Each arm of a folding drone hinges on a bracket between two hub plates 40 mm apart. The datum is the hinge pin's axis, x outward, z up.

- Plates at z = -7 and z = 33.
- M3 screws from above at x = -13.5, y = 0 and ±13.5; the middle one holds a latch.
- M3 screws from below at x = -13.5 and x = -25, y = ±13.5.
- Pin: 6 mm, along y.
- The arm's tongue is 19 mm wide, and its round back swings within 6 mm of the pin's axis. The arm above it is 29 mm wide.
- Raised, the arm's back bears at x = -7, from z = 24 up. Folded down 90 degrees, its heel bears at x = -7, from z = -7 to -5.
- Lift puts 24 N m on the hinge, about 860 N at the upper stop.
- Three leads and their plugs, up to 10.2 x 5.2 mm, pass inward above the pin.

The yearly need is 1,200.

The stop pushes in near the top and the pin pulls out near the bottom, so the bracket has to be an upright wall tied to both plates. I mill it from 6061-T6, because the pin's bore and the stop face must be true to each other.

The wall is 34 mm wide and 10 mm thick. A 20 mm square window lets the leads and plugs through and leaves a 7 mm post on each side. The outer M3 threads from above run down into these posts. Bending in the posts is about 2.8 N m on 233 mm³, or 12 MPa.

A foot 12 mm long and 6 mm high runs inward for the two rear screws. The latch's screw has 6.5 mm of thread in the bar over the window.

Two ears of 6 mm radius hold the pin, 4.9 mm thick each, with 19.2 mm between them for the tongue. The window's corners have a 4.5 mm radius for the cutter. Milling takes two set-ups, from back and front; the holes are then reamed and tapped in a jig.

CAD program (build123d, mm):

```python
"""Hinge bracket."""

from build123d import *

M3 = 3
M3_CORE = 2.5
TAP_DEPTH, TAP_DRILLED = 8, 10
HUB_GAP = 40
PIVOT_H = 7
PIN_D = 6
BRACKET_W, BRACKET_T, BRACKET_TOP = 34, 10, HUB_GAP - PIVOT_H
BRACKET_BACK = -PIVOT_H - BRACKET_T
FOOT_L, FOOT_H = 12, 6
BRACKET_SCREW_X, FOOT_SCREW_X, BRACKET_SCREW_Y = -13.5, -25, 13.5
CABLE_WINDOW, CABLE_WINDOW_Z, CABLE_WINDOW_R = 20, 16.5, 4.5
EAR_R, TONGUE_W, SIDE_PLAY = 6, 19, 0.1
SOCKET_W = 29
DOWN = (Align.CENTER, Align.CENTER, Align.MAX)


def pair(x, y):
    return [(x, -y), (x, y)]


BRACKET_HOLES = pair(BRACKET_SCREW_X, BRACKET_SCREW_Y)
FOOT_HOLES = pair(FOOT_SCREW_X, BRACKET_SCREW_Y)


def blind_thread():
    """The room of a blind M3 hole that runs down from z = 0."""
    with BuildPart() as hole:
        Cylinder(M3 / 2, TAP_DEPTH, align=DOWN)
        Cylinder(M3_CORE / 2, TAP_DRILLED, align=DOWN)
    return hole.part


with BuildPart() as bracket:
    with BuildSketch(Plane.XZ):
        Polygon((-PIVOT_H, -PIVOT_H), (-PIVOT_H, BRACKET_TOP), (BRACKET_BACK, BRACKET_TOP), (BRACKET_BACK, FOOT_H - PIVOT_H),
                (BRACKET_BACK - FOOT_L, FOOT_H - PIVOT_H), (BRACKET_BACK - FOOT_L, -PIVOT_H), align=None)
    extrude(amount=BRACKET_W / 2, both=True)
    with BuildSketch(Plane.XZ):
        Circle(EAR_R)
        Rectangle(PIVOT_H, 2 * EAR_R, align=(Align.MAX, Align.CENTER))
    extrude(amount=SOCKET_W / 2, both=True)
    with Locations((-PIVOT_H, 0, 0)):
        Box(PIVOT_H + EAR_R, TONGUE_W + 2 * SIDE_PLAY, 3 * EAR_R, align=(Align.MIN, Align.CENTER, Align.CENTER), mode=Mode.SUBTRACT)
    with BuildSketch(Plane.YZ):
        with Locations((0, CABLE_WINDOW_Z)):
            RectangleRounded(CABLE_WINDOW, CABLE_WINDOW, CABLE_WINDOW_R)
    extrude(amount=BRACKET_BACK, mode=Mode.SUBTRACT)
    with Locations(Plane.XZ):
        Cylinder(PIN_D / 2, BRACKET_W, mode=Mode.SUBTRACT)
    with Locations(*[(x, y, BRACKET_TOP) for x, y in BRACKET_HOLES], *[Pos(x, y, -PIVOT_H) * Rot(180, 0, 0) for x, y in BRACKET_HOLES]):
        add(blind_thread(), mode=Mode.SUBTRACT)
    with Locations((BRACKET_SCREW_X, 0, BRACKET_TOP)):
        Cylinder(M3 / 2, BRACKET_TOP - CABLE_WINDOW_Z, align=DOWN, mode=Mode.SUBTRACT)
    with Locations(*FOOT_HOLES):
        Hole(M3 / 2)

result = bracket.part
```
